- Sliding contact that carries one phase of a wind generator from its turning head to a fixed slip ring.
- Distances are in mm from the ring's axis. The bronze ring is 30 across; its track is 9 wide, with 0.3 chamfers.
- The brush slides radially in a plastic box with a 6.3 × 8.3 opening, the longer side along the ring's axis. The box's mouth is at 16.5; from there its walls widen by 0.6° a side toward the back.
- A coil spring 5.5 across presses on the back: 2.3 N when its end is at 29, and 1.8 N at 25, where the brush is worn out.
- A 1 mm² pigtail comes through the spring and has to be soldered on.
- Current: 6 A continuous.
- The head turns slowly, without limit, and must follow a 3 m/s wind, so drag counts.
- Salty condensation is possible.
- 6,000 a year.

Six amperes must cross a sliding joint with little drag. Graphite lubricates itself, and a grade impregnated with copper conducts better and lets the pigtail be soldered.

The brush is sawn from ground bar, 6 × 8 mm. That leaves 0.15 mm a side at the box's mouth and 0.28 mm at the new brush's back, so it slides without rocking much. Its 8 mm also stay on the 8.4 mm flat of the track. The current density is 6 A / 0.48 cm² = 12.5 A/cm².

It is 14 mm long on its centreline, which puts its back at the spring's 29 mm. After 4 mm of wear, 10 mm are left.

The pigtail's hole is 1.5 mm wide and 4 mm deep in the back, so a worn brush still has 6 mm of solid graphite in front of it.

The front is ground to a 15 mm radius, the ring's own. A flat face would touch along a line at first, and carry the full current there until it had worn in.

The model, in build123d:

```python
"""Brush. Its face is ground to the slip ring's curve.

The origin is the middle of its back, 29 from the ring's axis when new; +Z points to the ring, and Y runs along the ring's axis.
"""

from build123d import *

RING_D = 30
BRUSH_W = 6
BRUSH_H = 8
BRUSH_L = 14
PIGTAIL_D = 1.5
PIGTAIL_DEPTH = 4

with BuildPart() as part:
    with BuildSketch(Plane.XZ):
        Rectangle(BRUSH_W, BRUSH_L + 1, align=(Align.CENTER, Align.MIN))
        with Locations((0, BRUSH_L + RING_D / 2)):
            Circle(RING_D / 2, mode=Mode.SUBTRACT)
    extrude(amount=BRUSH_H / 2, both=True)
    Hole(PIGTAIL_D / 2, PIGTAIL_DEPTH)  # the pigtail is soldered in here, to the brush's copper

result = part.part
```
